Inside a servo motor's optical encoder, this part holds an infrared emitter on one side of a turning glass disc and the sensor board on the other. All heights start at its seat, a recess 31.3 mm in diameter and 1 mm deep with two M2 threads at 12.4 mm radius, at 30° and 210°. Angles run anticlockwise, looking from the seat toward the board. The emitter is a 4 mm can, 3 mm high, with its base at 1.1 mm and its axis at 9.2 mm radius and 75°. Its lens stands out another 1.1 mm, to 5.2 mm. Its two leads, 1.6 mm apart, leave the can's side at 2.6 mm, run outward and then to the board. The board lies at 7.7 mm, on three M2 screws at 13.4 mm radius, at 0°, 120° and 240°. A 10 mm hub turns in the middle, and the 22 mm disc runs between 5.7 and 6.2 mm. A shim chosen for each motor corrects height errors of up to 0.2 mm. The place reaches 90 °C. Quantity: 20,000 a year.

Plate, posts and emitter socket all rise from one side, so an A380 die casting frees them in a single pull. The shim absorbs height errors, which lets me use the casting to size and only drill and tap the posts.

The plate is 31.2 mm across and 1.8 mm thick. Its centre hole, 11.6 mm at the seat, clears the hub by 0.8 mm all round. Three posts taper from about 4.2 mm to 3.8 mm and end at 7.7 mm. They have to pass the spinning disc, and at its height about 0.4 mm remains.

The emitter stands in a raised collar that ends 3.4 mm from the seat, on a floor 1.1 mm thick. The socket narrows from 4.3 to about 4.1 mm, so it centres the can and leaves room for glue. A slot 2.9 mm wide, open to the outside, lets the leads out. The two screw holes are 2.5 mm at the seat.

The model, in CadQuery:

```python
"""Encoder carrier. Stands on z = 0 and reaches toward -z."""

import math
import cadquery as cq

CORE_DRAFT = 3  # degrees
CARRIER_D, CARRIER_BORE, CARRIER_T, CARRIER_H = 31.2, 12, 1.8, 7.7
POST_D = 4
POST_R = 13.4
POST_ANGLES = (0, 120, 240)
CARRIER_SCREW_R = 12.4
CARRIER_SCREW_ANGLES = (30, 210)
CARRIER_HOLE = 2.5
TRACK_R, TRACK_ANGLE = 9.2, 75  # the tracks fill a band 3 wide
EMITTER_D = 4
EMITTER_FLOOR = 1.1
NEST_D, NEST_H, NEST_SLOT = 6.4, 3.4, 2.9


def polar(r, angle):
    return (r * math.cos(math.radians(angle)), r * math.sin(math.radians(angle)))


def lean(depth, angle):
    return depth * math.tan(math.radians(angle))


def cones(points, z, bottom_r, top_r, height):
    """Cones that hang down from height z."""
    cone = cq.Solid.makeCone(top_r, bottom_r, height, dir=cq.Vector(0, 0, -1))
    return (
        cq.Workplane("XY", origin=(0, 0, z))
        .pushPoints(points)
        .eachpoint(lambda loc: cone.moved(loc), useLocalCoordinates=True)
    )


CARRIER_POINTS = [polar(CARRIER_SCREW_R, a) for a in CARRIER_SCREW_ANGLES]
POST_POINTS = [polar(POST_R, a) for a in POST_ANGLES]
EMITTER_POINTS = [polar(TRACK_R, TRACK_ANGLE)]
tapped = True

carrier = cones([(0, 0)], 0, CARRIER_D / 2 - lean(CARRIER_T, CORE_DRAFT), CARRIER_D / 2, CARRIER_T)
carrier = carrier.union(
    cones(POST_POINTS, -CARRIER_T, POST_D / 2 - 0.1, POST_D / 2 + 0.08, CARRIER_H - CARRIER_T)
)
carrier = carrier.union(
    cones(EMITTER_POINTS, -CARRIER_T, NEST_D / 2 - 0.2, NEST_D / 2 - 0.1, NEST_H - CARRIER_T)
)
carrier = carrier.cut(
    cones(EMITTER_POINTS, -EMITTER_FLOOR, EMITTER_D / 2 + 0.15, EMITTER_D / 2 + 0.03, NEST_H - EMITTER_FLOOR)
)

# way for the emitter's leads
growth = 2 * lean(NEST_H - CARRIER_T, CORE_DRAFT)
leads = (
    cq.Workplane("XY", origin=(TRACK_R + NEST_D / 3, 0, -CARRIER_T))
    .rect(NEST_D / 2, NEST_SLOT)
    .workplane(offset=CARRIER_T - NEST_H)
    .rect(NEST_D / 2 + growth, NEST_SLOT + growth)
    .loft(ruled=True)
    .rotate((0, 0, 0), (0, 0, 1), TRACK_ANGLE)
)
carrier = carrier.cut(leads)

for d, points in ((CARRIER_BORE - 0.4, [(0, 0)]), (CARRIER_HOLE, CARRIER_POINTS)):
    carrier = carrier.cut(
        cones(points, 0, d / 2 + lean(CARRIER_T, 2 * CORE_DRAFT), d / 2, CARRIER_T)
    )

if tapped:
    carrier = carrier.cut(
        cq.Workplane("XY").pushPoints(POST_POINTS).circle(2 / 2).extrude(-CARRIER_H)  # M2
    )

result = carrier
```
